This part holds the cable connector on a gripper's side. Datum: the side face, on the hole's axis.

- Side wall: 16 mm hole, 4 deep; two M2.5 threads, 21.5 apart
- Connector, M8: flange 10 diameter x 4, with a flat 4.5 from the axis; barrel 8 diameter, reaching 9.5 in front of the flange
- The connector arrives wired to a lead with a 14 mm wide plug at its other end, which goes through the wall first
- Its coding must be set to a fixed angle and stay there
- The cord set's nut is tightened by hand, and the cord may be pulled outward
- Room: 26 mm out from the face with the connector; 11 mm to each side across the line of the two threads, where mounting screws sit
- Dry indoor use; a thousand a year

The lead's plug is wider than the connector, so the connector has to enter from behind. A 10.05 mm bore takes its flange up to a web 1.5 mm thick, and the barrel passes through an 8.1 mm hole. A pull on the cord presses the flange against this web instead of loading the screw that locks it.

An M2.5 set screw through the 2.5 mm wall bears on the flat; it sets the coding angle and locks it. In front of the web, a 12.5 mm mouth only 5 mm deep leaves most of the cord's nut free for the fingers. The connector ends 23.5 mm out.

Nearly everything is round, so the boss is turned from brass bar and nickel-plated. Its 27 mm flange is milled to 18 mm across, clear of the neighbouring screws. A 15.9 mm spigot centres it in the wall. With a 15 mm barrel, the screw heads at 21.5 mm pitch keep 1 mm clear.

CAD program (build123d, mm):

```python
"""Cable boss."""

import math
from build123d import *

CLEARANCE = {2: 2.2, 2.5: 2.9, 3: 3.4}
DRILL_POINT = 140
END_CHAMFER = 0.5
RECESS_PLAY = 0.1
BOSS_D = 15
BOSS_L = 20.5
BOSS_HOLE, BOSS_SPIGOT = 16, 2  # the hole in the wall passes the host plug
BOSS_FLANGE_D, BOSS_FLANGE_W, BOSS_FLANGE_H, BOSS_SCREW_PITCH = 27, 18, 2, 21.5
BOSS_MOUTH_D, BOSS_MOUTH_DEPTH = 12.5, 5  # leaves two thirds of an M8 cord set's nut to the fingers
BOSS_BORE, BOSS_WEB, BOSS_WEB_D = 10.05, 1.5, 8.1  # the connector goes in from behind, up to the web
M8_FLANGE_H = 4
CONNECTOR_Z = BOSS_L - BOSS_MOUTH_DEPTH - BOSS_WEB - M8_FLANGE_H  # of its flange's back, in the boss


def ring(diameter, count, first=0):
    turns = [math.radians(first + 360 * k / count) for k in range(count)]
    return [(diameter / 2 * math.cos(a), diameter / 2 * math.sin(a)) for a in turns]


BOSS_SCREWS = ring(BOSS_SCREW_PITCH, 2)


def half_section(*points):
    """A section (radius, z) to revolve about Z."""
    with BuildSketch(Plane.XZ) as section:
        Polygon(*points, align=None)
    return section.sketch


def top(z):
    return Plane.XY.offset(z)


def underside(z):
    """A face that looks down; the patterns laid on it are symmetric in y."""
    return Plane((0, 0, z), (1, 0, 0), (0, 0, -1))


def holes(face, spots, steps, mouth=0, point=False):
    """Cutters for stepped holes, (diameter, depth) from the face inward; a blind one may end in the drill's point."""
    points, above = [(0, 0)], 0
    for d, depth in steps:
        points += [(d / 2 + mouth, 0), (d / 2, -mouth)] if mouth and not above else [(d / 2, -above)]
        points.append((d / 2, -depth))
        above = depth
    points.append((0, -above - point * steps[-1][0] / 2 / math.tan(math.radians(DRILL_POINT / 2))))
    with BuildPart() as cutter:
        revolve(half_section(*points), Axis.Z)
    return [face * Pos(x, y) * cutter.part for x, y in spots]


r, spigot, flange = BOSS_D / 2, (BOSS_HOLE - RECESS_PLAY) / 2, BOSS_FLANGE_D / 2
with BuildPart() as boss:
    revolve(half_section(
        (0, -BOSS_SPIGOT), (spigot - END_CHAMFER, -BOSS_SPIGOT), (spigot, END_CHAMFER - BOSS_SPIGOT), (spigot, 0), (flange, 0), (flange, BOSS_FLANGE_H),
        (r, BOSS_FLANGE_H), (r, BOSS_L - END_CHAMFER), (r - END_CHAMFER, BOSS_L), (0, BOSS_L)), Axis.Z)
    Box(BOSS_FLANGE_D + 1, BOSS_FLANGE_W, 2 * BOSS_L + 1, mode=Mode.INTERSECT)  # the flange's flats
    add(holes(top(BOSS_L), [(0, 0)], [(BOSS_MOUTH_D, BOSS_MOUTH_DEPTH), (BOSS_WEB_D, BOSS_L)]), mode=Mode.SUBTRACT)
    add(holes(underside(-BOSS_SPIGOT), [(0, 0)], [(BOSS_BORE, BOSS_SPIGOT + CONNECTOR_Z + M8_FLANGE_H)], END_CHAMFER), mode=Mode.SUBTRACT)
    add(holes(top(BOSS_FLANGE_H), BOSS_SCREWS, [(CLEARANCE[2.5], BOSS_FLANGE_H)]), mode=Mode.SUBTRACT)
    add(holes(Plane.XZ.offset(r), [(0, CONNECTOR_Z + M8_FLANGE_H / 2)], [(2.5, r)]), mode=Mode.SUBTRACT)  # tapped M2.5

result = boss.part
```
